In a fibre-optic plug this part holds a ceramic ferrule, 2.499 mm across and 10.5 mm long, and lets it float 0.8 mm to the rear without turning. It rests on a step in a 4.1 mm housing bore (the datum), from which the ferrule must project 7.9 mm forwards; two round keys, 0.8 mm across and 1.8 mm long, stand on that step on opposite sides, centred 2.05 mm from the axis. A spring of 3.2 mm outside and 2.2 mm inside diameter pushes on it 3.3 mm behind the datum with up to 11.6 N, and a fixed ring of 3.4 to 3.75 mm diameter, 4.1 mm behind the datum, ends its travel. From behind, a 0.9 mm buffered fibre is threaded in and glued, through a thin tube of 1.6 mm bore that the part has to carry from 6.0 mm behind the datum.

The ferrule needs a true, tight seat, so I turn this part from brass C360 and nickel-plate it. The seat is bored 0.01 mm under the ferrule's size and 2.6 mm deep, which leaves 7.9 mm projecting.

The head is 3.9 mm across, 0.1 mm a side clear of the housing bore, and 3.3 mm long, so its rear face takes both spring and stop.

Four round-bottomed notches, 1.0 mm wide and 2.0 mm long, are milled in it. Two would match the keys; four let it go in at any quarter-turn. At full travel the keys still engage by 1.0 mm. The wall between notch and seat is 0.3 mm.

Behind the head, a 2.0 mm neck guides the spring. Then a 1.7 mm spigot, chamfered to 1.6 mm, grips the tube. The fibre enters through a 1.5 mm funnel into a 1.0 mm bore.

CAD program (OpenSCAD, mm):

```openscad
// Flange.

$fn = 96;

FERRULE_D = 2.499;
HEAD_D = 3.9;
HEAD_L = 3.3;
SEAT_D = FERRULE_D - 0.01;
SEAT_L = 2.6;
GUIDE_D = 2.0;
GUIDE_L = 2.7;
SPIGOT_D = 1.7;
SPIGOT_L = 2.0;
FLANGE_BORE = 1.0;
FUNNEL_D = 1.5;
FLANGE_L = HEAD_L + GUIDE_L + SPIGOT_L;
NOTCHES = 4;
NOTCH_W = 1.0;
NOTCH_L = 2.0;
NOTCH_AT = 2.05;
TUBE_BORE = 1.6;
EDGE = 0.15;  // chamfer of turned edges
eps = 0.01;

head = HEAD_D / 2;
guide = GUIDE_D / 2;
spigot = SPIGOT_D / 2;
seat = SEAT_D / 2;
bore = FLANGE_BORE / 2;

// A round solid from its (radius, z) outline.
module turned(outline) {
    rotate_extrude() polygon(outline);
}

module flange() {
    turned([
        [seat + 0.1, 0],
        [head - EDGE, 0],
        [head, EDGE],
        [head, HEAD_L],
        [guide, HEAD_L],
        [guide, HEAD_L + GUIDE_L],
        [spigot, HEAD_L + GUIDE_L],
        [spigot, FLANGE_L - 0.3],
        [TUBE_BORE / 2, FLANGE_L],
        [FUNNEL_D / 2, FLANGE_L],
        [bore, FLANGE_L - (FUNNEL_D / 2 - bore)],
        [bore, SEAT_L],
        [seat, SEAT_L],
        [seat, 0.2]
    ]);
}

module notches() {
    for (i = [0 : NOTCHES - 1])
        rotate(i * 360 / NOTCHES)
            translate([NOTCH_AT, 0, -eps])
                cylinder(d = NOTCH_W, h = NOTCH_L + eps);
}

difference() {
    flange();
    notches();
}
```
